A position switch clamps to the side of an air cylinder and senses a magnet inside. This part houses its electronics.
- Cylinder groove: mouth 5.1 mm, 4.5 mm deep.
- An M2 x 8 screw, head 4 x 1.6, pulls a nut up under the groove's lips. The nut extends 1.8 mm from the screw toward the lead and must be kept from turning.
- Circuit board: 16.4 x 8 x 0.8 mm, one upper corner cut 0.7 x 2, on edge along the groove from 2.95 mm below the cylinder's side. Its sensor end belongs near the screw. The sensor takes up 4.9 mm of the board's height, from 0.1 mm above the lower edge, and stands 1.8 mm off one face. A lamp sits 12.4 mm along it, shining outward.
- Lens over the lamp: 5.4 x 4.6 x 0.8 mm.
- Lead: 4.6 mm, axis 2.9 mm above the side, held over 7 mm in poured resin.
- Moulds may have one slide.
- 40,000 a year.

One moulding in PBT-GF30 holds everything. It parts at its seating face, and a single slide from the lead's end forms the room inside. The resin later closes that end.

Screw, board and lead lie in a row, which sets the length at 31 mm; the block is 7 wide and 6.2 high. A keel, 4.8 wide and 4.1 deep, runs in the groove and gives the board's lower edge its depth. The keel starts 1.9 mm behind the screw, so its end stands 0.1 mm from the nut and stops it turning.

Walls are 0.8 mm at the open end and thicken toward the nose at 0.55 degrees, which lets the slide draw. The keel below and a short rib under the roof keep the board upright. The keel's floor is level, with no slot for the board's lower edge: at the nose a slot's 0.5 mm step would rise to 2.57 mm below the cylinder's side, and the sensor reaches down to 2.85 mm, so they would overlap by 0.28 mm and the board would not go in. The keel's wall on the sensor's side is 0.1 mm thinner from inside, which leaves 0.7 mm at the open end and makes the keel's room 2.77 mm wide at the nose. With equal walls it would be 2.67 mm; board and sensor take 2.6 mm, and a 0.8 mm board can come 0.1 mm thicker. The sensor, 0.13 mm from that wall, holds the lower edge in its place.

The screw's head sits in a pocket 2.1 deep, below the top. A raised frame gives the lens a rebate with 0.15 mm a side for glue.

The part in FreeCAD (millimetres):

```python
"""Switch case."""

import math
import FreeCAD as App
import Part
from FreeCAD import Vector

GROOVE_DEPTH = 4.5
GROOVE_MOUTH = 5.1
CASE_L = 31
CASE_NOSE = (0.8, 1.6)  # it leans back so far, above this height
NOSE_STEP = (7.5, 0.3, 0.8)  # round the screw the flanks stand back: length, depth, height of the foot
CASE_W = 7
CASE_H = 6.2
CASE_R = 0.5
CASE_EDGE = 0.3
DRAFT = 1
WINDOW_X = 19.3
FRAME_L = 7.6
FRAME_H = 6.6
LENS = (5.4, 4.6, 0.8)
LENS_R = 0.5
LENS_PLAY = 0.15  # a side, filled with glue
WINDOW = (4, 3.2)
BOND = 0.1  # glue line
SCREW_X = 4.2
SCREW_HOLE = 2.4
SCREW_POCKET = (4.6, 2.1)
KEEL_X = 6.1  # the keel runs in the groove, from the nut to the lead's end
KEEL_W = GROOVE_MOUTH - 0.3
KEEL_DEPTH = GROOVE_DEPTH - 0.4
KEEL_R = 0.8  # its corners lead it into the groove
WALL = 0.8
ROOM_X = KEEL_X + WALL  # the room is open at the lead's end
ROOM_DRAFT = 0.55
ROOM_R = 0.2
BOARD = (16.4, 8, 0.8)
BOARD_CORNER = (0.7, 2)  # cut off beside the screw's pocket
BOARD_Y = 1.3  # its bare side
BOARD_GUIDE = (0.5, 6)  # height and length of the rib that keeps it upright
SENSOR_EASE = 0.1  # the keel's wall is so much thinner on the sensor's side


def rounded_wire(points, radii):
    """A closed wire through the points, each corner rounded with its own radius (0 leaves it sharp)."""
    corners = []
    for i, p in enumerate(points):
        r = radii[i]
        if r == 0:
            corners.append((p, None, p))
            continue
        u = (points[i - 1] - p).normalize()
        v = (points[(i + 1) % len(points)] - p).normalize()
        half = u.getAngle(v) / 2
        reach = r / math.tan(half)
        middle = (u + v).normalize() * (r / math.sin(half) - r)
        corners.append((p + u * reach, p + middle, p + v * reach))
    edges = []
    for i, (start, middle, end) in enumerate(corners):
        if middle is not None:
            edges.append(Part.Arc(start, middle, end).toShape())
        edges.append(Part.LineSegment(end, corners[(i + 1) % len(corners)][0]).toShape())
    return Part.Wire(edges)


def rectangle(x1, x2, width, z):
    """The corners of a level rectangle astride the x axis, from its low x end."""
    y = width / 2
    return [Vector(x1, -y, z), Vector(x2, -y, z), Vector(x2, y, z), Vector(x1, y, z)]


def side_prism(points, width):
    """A profile of (x, z) points, extruded by width to both sides."""
    corners = [Vector(x, -width, z) for x, z in points]
    return Part.Face(Part.makePolygon(corners + corners[:1])).extrude(Vector(0, 2 * width, 0))


def case_block(width):
    """The case above the groove: a drafted block with a leaning nose and a raised frame round the window."""
    frame, step, lean = FRAME_L / 2, FRAME_H - CASE_H, math.tan(math.radians(DRAFT))
    profile = [(0, 0), (CASE_L, 0), (CASE_L - CASE_H * lean, CASE_H), (WINDOW_X + frame + step, CASE_H), (WINDOW_X + frame, FRAME_H),
               (WINDOW_X - frame, FRAME_H), (WINDOW_X - frame - step, CASE_H), (CASE_NOSE[0], CASE_H), (CASE_NOSE[1] * lean, CASE_NOSE[1])]
    radii = [CASE_R - 0.1 if z >= CASE_NOSE[1] else 0 for x, z in profile]
    wire = rounded_wire([Vector(x, -width, z) for x, z in profile], radii)
    block = Part.Face(wire).extrude(Vector(0, 2 * width, 0))

    height = FRAME_H + 1
    low, high = width / 2, width / 2 - height * lean
    trapezoid = Part.makePolygon([Vector(-1, -low, 0), Vector(-1, low, 0), Vector(-1, high, height), Vector(-1, -high, height), Vector(-1, -low, 0)])
    block = block.common(Part.Face(trapezoid).extrude(Vector(CASE_L + 2, 0, 0))).removeSplitter()

    flanks = sorted(block.Faces, key=lambda f: f.CenterOfMass.y)
    return block.makeFillet(CASE_EDGE, [e for f in (flanks[0], flanks[-1]) for e in f.Edges if e.CenterOfMass.z > 0.1])


def case_outside():
    """The switch case before it is hollowed: the block with its narrower nose, and the keel under it."""
    length, back, foot = NOSE_STEP
    outside = case_block(CASE_W)
    outside = outside.cut(side_prism([(-1, foot), (length - back, foot), (length, FRAME_H), (-1, FRAME_H)], CASE_W))
    outside = outside.fuse(case_block(CASE_W - 2 * back)).removeSplitter()

    inset = KEEL_DEPTH * math.tan(math.radians(DRAFT / 2))
    top = rounded_wire(rectangle(KEEL_X, CASE_L, KEEL_W, 0), [KEEL_R, 0, 0, KEEL_R])
    bottom = rounded_wire(rectangle(KEEL_X + inset, CASE_L - inset, KEEL_W - 2 * inset, -KEEL_DEPTH), [KEEL_R - inset, 0, 0, KEEL_R - inset])
    keel = Part.makeLoft([top, bottom], True, True)
    return outside.fuse(keel).removeSplitter()


def room_wall(x):
    """The case's walls thicken from its open end toward the nose."""
    return WALL + (CASE_L - x) * math.tan(math.radians(ROOM_DRAFT))


def room_section(x):
    """Wide for the sheath, narrow in the keel, with a level floor that lets the sensor pass."""
    wall, lean = room_wall(x), math.tan(math.radians(DRAFT))
    wide, narrow = CASE_W / 2 - CASE_H * lean - wall, KEEL_W / 2 - KEEL_DEPTH * lean / 2 - wall
    floor, sensor_side = wall - KEEL_DEPTH, -narrow - SENSOR_EASE
    profile = [(sensor_side, floor), (narrow, floor), (narrow, wall), (wide, wall), (wide, CASE_H - wall), (-wide, CASE_H - wall), (-wide, wall),
               (sensor_side, wall)]
    return rounded_wire([Vector(x, y, z) for y, z in profile], [ROOM_R] * len(profile))


def case_room(end):
    """The inside of the switch case as far as end. A rib under its roof guides the board's upper edge."""
    high, length = BOARD_GUIDE
    roof, face = CASE_H - room_wall(ROOM_X), BOARD_Y - BOARD[2] - BOND
    room = Part.makeLoft([room_section(ROOM_X), room_section(end)], True, True)
    room = room.cut(side_prism([(ROOM_X, roof - BOARD_CORNER[1] - 2 * BOND), (ROOM_X + BOARD_CORNER[0], roof),
                                (ROOM_X + BOARD_CORNER[0], CASE_H), (ROOM_X, CASE_H)], CASE_W))

    sections = []
    for x, inset in ((ROOM_X, 0), (ROOM_X + length, length * math.tan(math.radians(DRAFT)))):
        y1, y2 = face - 2 * high + inset, face - inset
        z1, z2 = roof - high + inset, roof + high - inset
        sections.append(Part.makePolygon([Vector(x, y1, z1), Vector(x, y2, z1), Vector(x, y2, z2), Vector(x, y1, z2), Vector(x, y1, z1)]))
    return room.cut(Part.makeLoft(sections, True, True))


def rounded_pocket(length, width, top, depth):
    """A pocket at the window's place, with the lens's corner radius, from top down."""
    corners = rectangle(WINDOW_X - length / 2, WINDOW_X + length / 2, width, top)
    return Part.Face(rounded_wire(corners, [LENS_R] * 4)).extrude(Vector(0, 0, -depth))


def window():
    """The opening from the room up to the lens."""
    return rounded_pocket(WINDOW[0], WINDOW[1], FRAME_H - LENS[2], 2 * WALL)


case = case_outside()
case = case.cut(case_room(CASE_L + 1))
case = case.cut(rounded_pocket(LENS[0] + 2 * LENS_PLAY, LENS[1] + 2 * LENS_PLAY, FRAME_H, LENS[2]))
case = case.cut(window())
case = case.cut(Part.makeCylinder(SCREW_POCKET[0] / 2, SCREW_POCKET[1], Vector(SCREW_X, 0, CASE_H - SCREW_POCKET[1])))
case = case.cut(Part.makeCylinder(SCREW_HOLE / 2, CASE_H + 2, Vector(SCREW_X, 0, -1)))

result = case.removeSplitter()
Part.show(result)
```
